- Steadies the free outer corner of a plastic fender beyond the wheel, and holds one leg of the wheel-arch liner. 240 a year.
- x forward from the vehicle's middle, y out from the centre line to the right, z above the road.
- Above: an aluminium tube lies across the vehicle, x 1,121 to 1,151, with its underside at z 644 and its end at y 455.
- Fender: its inner face near x 1,150 is at y 488 from z 640 down to 500, then flares out to y 499 at z 260. It is glued on with an elastic bead.
- Liner: its leg's face is at x 1,135, with M6 screws at y 300 and 410, z 330, put in from the wheel's side.
- A sensor lead passes at y 450, z 622.
- Load: a person leans on the fender with 100 N, inward, at z 260. The fender is also bonded along its top.
- Spray and salt.

The fender needs its hold almost 400 mm below the tube, so something must reach down to it. This stay is one 3 mm sheet of aluminium 5052, laser-cut, folded once and welded by its top edge under the tube.

The web stands across the vehicle. The inward push acts in its plane: 100 N × 384 mm over a weld 65 mm long is 18 MPa. Fore and aft the same weld is only a 3 mm strip, so there the stay relies on the fender's bonded top.

The 27 mm flange, 385 mm long, leans out by 2° with the fender. The fender's flare is curved and the flange straight, so the glue is about 8 mm thick at the top, barely 3 a third of the way down, 8 again at three quarters and 5 to 6 at the foot. Lower down, the web widens inward to y 282 to reach the liner's screws, where two 9 mm holes take M6 rivet nuts. A 10 mm hole near the top takes a grommet for the sensor's lead.

The part in build123d (millimetres):

```python
"""Corner stay A, for front right and rear left: the mirror image of stay B. Here y runs to the left, so the part lies at negative y."""

from math import cos, radians, sin
from build123d import *

X, Y, Z = Vector(1, 0, 0), Vector(0, 1, 0), Vector(0, 0, 1)
BOTH = (1, -1)
CUT = Mode.SUBTRACT
SIDE_Y = 490
WALL = 3
ARCH_X = 815


def at(point, z=Z, x=None):
    """The place at point whose z and x axes lie along the given ways."""
    z = Vector(z).normalized()
    x = Vector(x) if x is not None else X if abs(z.X) < 0.9 else Y
    return Location(Plane(Vector(point), (x - z * x.dot(z)).normalized(), z))


def across(x):
    """Sketch plane at x, drawn in y and z. Its normal is +x."""
    return Plane.YZ.offset(x)


def outline(*corners):
    """A face through corners (u, v), or (u, v, radius) where they are rounded."""
    with BuildSketch() as sketch:
        Polygon(*[c[:2] for c in corners], align=None)
        for corner in (c for c in corners if len(c) > 2 and c[2]):
            fillet(sketch.vertices().sort_by_distance((*corner[:2], 0))[0], corner[2])
    face = sketch.sketch.face()
    return face if face.normal_at().Z > 0 else -face


def prism(face, plane, depth, mode=Mode.ADD):
    return extrude(plane * face, abs(depth), dir=plane.z_dir * (1 if depth > 0 else -1), mode=mode)


def drill(d, starts, way, depth):
    """Holes of one size, each from its start along way."""
    add([Solid.make_cylinder(d / 2, depth, Plane(at(start, way))) for start in starts], mode=CUT)


def inset_corners(corners, amount, closed=True):
    """The corners of an outline, moved to its left by amount."""
    points, moved = [Vector(*c[:2]) for c in corners], []
    for k, p in enumerate(points):
        sides = [(points[k - 1], p)] * (closed or k > 0) + [(p, points[(k + 1) % len(points)])] * (closed or k < len(points) - 1)
        a, b = (Z.cross((q - o).normalized()) for o, q in (sides[0], sides[-1]))
        p = p + (a + b) * (amount / (1 + a.dot(b)))
        moved.append((p.X, p.Y, *corners[k][2:]))
    return moved


def folded(corners, thickness, radius):
    """The section of a folded sheet, whose metal lies to the left of the corners."""
    points, other = [Vector(*c) for c in corners], inset_corners(corners, thickness, False)
    left = [None, *((b - a).cross(c - b).Z > 0 for a, b, c in zip(points, points[1:], points[2:])), None]
    rounded = lambda side, outer: [(*c, 0 if turn is None else radius + thickness * (turn == outer)) for c, turn in zip(side, left)]
    return outline(*rounded(corners, True), *rounded(other, False)[::-1])


RIVET_NUT_HOLE = 9
GROMMET_HOLE = 10
FRAME_Y = SIDE_Y - WALL  # the skins' inner face
DECK_Z = 659
PLATE_Y = FRAME_Y - 32
LINER_SCREW_Y = 355
LINER_HALF, LINER_FOOT_Z, LINER_FOOT_Y = 320, (262, 330), [LINER_SCREW_Y + s * 55 for s in BOTH]  # each leg has two screws at its foot: on a bracket, and on the corner stay
CORNER_STAY, CORNER_FLANGE, CORNER_LEAD = 3, (27, 385), (450, 622)  # its sheet; its flange's width and length; y and z of the sonar's lead
CORNER_EDGE = Plane((ARCH_X + LINER_HALF, 480, DECK_Z - 17), X, (0, sin(radians(2)), -cos(radians(2))))  # the flange's face leans out with the fender's flare


def make_corner_stay_b():
    """Hangs from the end tube. The fender's corner is bonded to its flange, and the liner's short leg is screwed to its web. Front left and rear right."""
    (width, length), top, z, inner, back = CORNER_FLANGE, DECK_Z - 15, LINER_FOOT_Z[1], min(LINER_FOOT_Y) - 18, CORNER_EDGE.origin.X
    head, foot = (tuple(CORNER_EDGE.from_local_coords((0, 8, along)))[1:] for along in (0, length))
    with BuildPart() as part:
        prism(outline((PLATE_Y - 65, top), (PLATE_Y - 65, z + 130, 60), (inner, z + 20, 12), (inner, z - 20, 12), (PLATE_Y - 15, foot[1], 20), foot, head, (PLATE_Y, top)), across(back), CORNER_STAY)
        prism(folded([(0, 8), (0, 0), (width, 0)], CORNER_STAY, 4), CORNER_EDGE, length)
        drill(RIVET_NUT_HOLE, [(back, y, z) for y in LINER_FOOT_Y], X, CORNER_STAY)
        drill(GROMMET_HOLE, [(back, *CORNER_LEAD)], X, CORNER_STAY)
    return part.part


result = mirror(make_corner_stay_b(), Plane.XZ)
```
